Floor for a drone's batteries and electronics; 60 a year. Datum: x forward, y left, from the body's centre.

- Support: a keel below, with M3 inserts at (138, ±96.5) and (−38, ±68), and cross beams at x 71 to 85 and −103 to −83.
- Room: x −150 to 191; y ±147 between x −4 and 96, where ribs of the keel stand, narrowing to ±70 at x −142.
- Packs: 75 wide, centred on y ±48, rear ends at x 75. Straps 20 wide go round them at x 110 and 165. A hard landing presses 300 N on the tray.
- Pack guides, 2 mm thick with 16 mm tenons: along x at (0, ±89.5) and (56, ±89.5); along y at (−25, ±50).
- M3 fixings: (66, 0); (−36, ±38), (−53, 0), (−108, ±53), (−132, 0); (3 and 91, 99 and 139); (10, 50, 80 and 120, −116).
- Camera leads pass down at (−52, ±64).

A flat board with many holes and no tooling: 2 mm birch plywood, cut by laser and varnished. The keel's beams and posts carry it; whether 2 mm is enough for the 300 N is to be tested.

The outline is 292 mm wide where the electronics flank the packs' way, and tapers to 116 mm at the rear to follow the body.

Strap slots are 22 × 3.2 mm, close against both sides of each pack, so that the straps pull straight down. Guide slots are 0.2 mm larger than their tenons each way; the guides are glued in. All M3 holes are 3.4 mm, and the two lead passages 8 mm.

Rounded windows behind the packs and under the electronics take out wood that carries little. They stop short of the screw holes and guide slots.

The part in build123d (millimetres):

```python
"""Battery tray."""

import math
from collections import namedtuple
from build123d import *

def symmetric(*half):
    return (*half, *((x, -y, *rest) for x, y, *rest in half[::-1] if y))


PLY = 2
LAP_SLOT = PLY + 0.2
TRAY = symmetric((190, 102, 6), (146, 104, 6), (134, 138, 6), (96, 146, 6), (-4, 146, 6), (-20, 100, 6), (-48, 76, 6), (-108, 63, 6), (-142, 58, 6))
TRAY_SCREWS, TRAY_PASSAGES = symmetric((138, 96.5), (-38, 68)), symmetric((-52, 64))
PACK, PACK_X, PACK_Y = (190, 75, 60), 170, 48  # the packs reach into the nose, which brings the centre of gravity ahead of the neutral point
PACK_PLAY = 3
PACK_REAR, PACK_SIDE, PACK_SLIDE = PACK_X - PACK[0] / 2, PACK_Y + PACK[1] / 2 + PACK_PLAY, 94  # they slide aft between two rails, and lift out by the main hatch
FENCE_X = PACK_REAR - PACK_SLIDE - 6
RAIL_TENONS = (0, 56)
FENCE_TENONS = (-50, 50)
TENON_L = 16
STOP_X = PACK_REAR - 9
STRAP_X = (110, 165)
STRAP_W = 20
STRAP_T = 1.2
POWER_X = -86
POWER_HOLES = symmetric((50, 38), (33, 0), (-22, 53), (-46, 0))
CONTROL_X = 47
CONTROL_Y = 119
CONTROL_HOLES = symmetric((44, 20), (-44, 20))
Unit = namedtuple("Unit", "x y size pitch")  # a boxed unit with two tapped holes along x
MODEM = Unit(100, -116, (62, 42, 15), 40)
RADIO = Unit(30, -116, (56, 36, 15), 40)


def rounded_polygon(corners):
    """A face with corners (x, y, radius)."""
    face = Face(Wire.make_polygon([c[:2] for c in corners]))
    for x, y, radius in corners:
        face = face.fillet_2d(radius, [min(face.vertices(), key=lambda v: math.hypot(v.X - x, v.Y - y))])
    return face if face.normal_at().Z > 0 else -face


def disc(x, y, d):
    return Face(Wire.make_circle(d / 2, Plane((x, y, 0))))


def flat_sheet(outline, holes, thick=PLY):
    with BuildPart() as sheet:
        with BuildSketch():
            add(outline)
            add(holes, mode=Mode.SUBTRACT)
        extrude(amount=-thick)
    return sheet.part


def window(x0, x1, y0, y1, radius=0.0):
    corners = [(x0, y0), (x1, y0), (x1, y1), (x0, y1)]
    return rounded_polygon([(*c, radius) for c in corners]) if radius else Face(Wire.make_polygon(corners))


def bolt_holes(spots, x=0, y=0, d=3.4):
    return [disc(x + a, y + b, d) for a, b in spots]


def mortise(x, y, turn):
    return Pos(x, y) * Rot(0, 0, turn) * window(-TENON_L / 2 - 0.1, TENON_L / 2 + 0.1, -LAP_SLOT / 2, LAP_SLOT / 2)


def unit_screws(*units):
    return [(unit.x + s * unit.pitch / 2, unit.y) for unit in units for s in (1, -1)]


straps = [window(x - STRAP_W / 2 - 1, x + STRAP_W / 2 + 1, y - 1.6, y + 1.6)
          for x in STRAP_X for y in (side * (PACK_Y + s * (PACK[1] + STRAP_T) / 2) for side in (1, -1) for s in (1, -1))]
lightening = [*(window(-12, 54, y - 27, y + 27, 12) for y in (PACK_Y, -PACK_Y)), *(window(-122, -62, y - 17, y + 17, 10) for y in (26, -26)),
              window(CONTROL_X - 34, CONTROL_X + 34, CONTROL_Y - 16, CONTROL_Y + 17, 8), window(100, 130, 100, 132, 8)]
mortises = [*(mortise(x, side * (PACK_SIDE + PLY / 2), 0) for x in RAIL_TENONS for side in (1, -1)), *(mortise(FENCE_X, y, 90) for y in FENCE_TENONS)]

result = flat_sheet(rounded_polygon(TRAY), [
    *straps, *lightening, *mortises, *bolt_holes([*TRAY_SCREWS, *unit_screws(MODEM, RADIO), (STOP_X, 0)]), *bolt_holes(POWER_HOLES, POWER_X),
    *bolt_holes(CONTROL_HOLES, CONTROL_X, CONTROL_Y), *bolt_holes(TRAY_PASSAGES, d=8)])
```
